Where a wire enters an outdoor solar connector, water must be kept from the contact. The seal slides onto the wire before the contact is crimped. Positions are from the housing's rear end face.

- Wire: 3.66 mm across, PVC.
- Into the housing: a mouth 10 mm across and 3 mm deep; at its floor the bore goes on at 8.8 mm.
- Behind the face: a ring of claws with a 7.2 mm bore surrounds the wire for 5.2 mm, then narrows to teeth that grip the insulation. A nut closes the claws as it is tightened.
- Must stay tight from -20 to 40 °C for years, with no care.
- The wire's soft PVC and the polycarbonate housing must not be harmed.
- 400,000 a year, two in each cable.

Two leak paths need closing: along the wire and round the mouth. One sleeve with a thicker front end does both.

The bore is 3.16 mm, 0.5 mm under the wire. The front plug is 10.5 mm across for a 10 mm mouth, so its wall of 3.67 mm is pressed into 3.17 mm, a squeeze of about 14%. It is also 3.5 mm long for a 3 mm depth, and is therefore pushed onto the floor as well. The rear body, 7.2 mm across and 5.2 mm long, fills the claws, which squeeze it further onto the wire.

Silicone keeps its spring in the cold and takes little lasting set, and it has no plasticiser of its own to harm the polycarbonate.

I compression mould it with the parting line at the shoulder, so that no flash lies on either sealing surface. The end rims are chamfered by 0.4 mm to help it onto the wire and into the mouth.

CAD program (build123d, mm):

```python
"""Cable seal."""

from build123d import *

WIRE_D = 3.66  # 2.5 mm2 stranded copper in PVC
SEAT_D, SEAT_L = 10, 3  # mouth that the cable seal plugs
SEAL_D, SEAL_L, SEAL_SQUEEZE = 7.2, 5.2, 0.5


def turned(points):
    """A solid of revolution about Y through points (radius, y)."""
    with BuildPart() as solid:
        with BuildSketch():
            Polygon(*points, align=None)
        revolve(axis=Axis.Y)
    return solid.part


bore_r, plug_r, plug_l = (WIRE_D - SEAL_SQUEEZE) / 2, (SEAT_D + SEAL_SQUEEZE) / 2, SEAT_L + SEAL_SQUEEZE
with BuildPart() as seal:
    add(turned([(bore_r, -SEAL_L), (SEAL_D / 2, -SEAL_L), (SEAL_D / 2, 0), (plug_r, 0), (plug_r, plug_l), (bore_r, plug_l)]))
    rims = seal.edges().filter_by(GeomType.CIRCLE).group_by(Axis.Y)
    chamfer(rims[0] + rims[-1], 0.4)

result = seal.part
```
